A robot's leg motor is screwed to the floor of an aluminium belt case from outside, and must slide 4.5 mm to fit and tension the belt. This piece lies inside the case, moves with the motor and takes its four M5 × 20 screws, which stand on a 70 mm circle at 45° and pass the motor's 7 mm flange and 7 mm of floor. It lies in a recess 5 mm deep, 66.9 mm long in the sliding direction and 62.4 mm wide, with 8 mm corner radii. The motor's pulley, 36 mm across its flanges, passes through the middle on the motor's axis. The belt pulls the motor sideways with 240 N. No one can hold a spanner inside once the lid is on. 36 are needed a year.

One plate replaces four loose nuts that nobody could reach. It is 62 mm square in a recess 62.4 mm wide, so it cannot turn while the screws are driven, yet slides with the motor.

The recess allows 5 mm of thickness. In S235 steel one diameter of M5 thread holds well. The demand is small: at a friction of 0.15, 240 N needs 1.6 kN of clamping, or 400 N a screw. The screws come 6 mm past the floor and so fill the whole thread.

Laser cutting gives the outline, the 8 mm corners and a 52 mm eye, which lets the pulley through with 8 mm all round and leaves 6.5 mm of metal between itself and each thread. The threads are then cut in a jig.

The part in build123d (millimetres):

```python
"""Nut plate."""

from build123d import *

MOTOR_PCD = 70
NUT_PLATE_W, NUT_PLATE_T, NUT_PLATE_CORNER, NUT_PLATE_EYE = 62, 5, 8, 52  # slides with the motor inside the case, and takes the motor's screws
MOTOR_HOLES = [(i * MOTOR_PCD / 8**0.5, j * MOTOR_PCD / 8**0.5) for i in (-1, 1) for j in (-1, 1)]

with BuildPart() as plate:
    with BuildSketch():
        RectangleRounded(NUT_PLATE_W, NUT_PLATE_W, NUT_PLATE_CORNER)
        Circle(NUT_PLATE_EYE / 2, mode=Mode.SUBTRACT)
        with Locations(*MOTOR_HOLES):
            Circle(5 / 2, mode=Mode.SUBTRACT)
    extrude(amount=NUT_PLATE_T)

result = plate.part
```
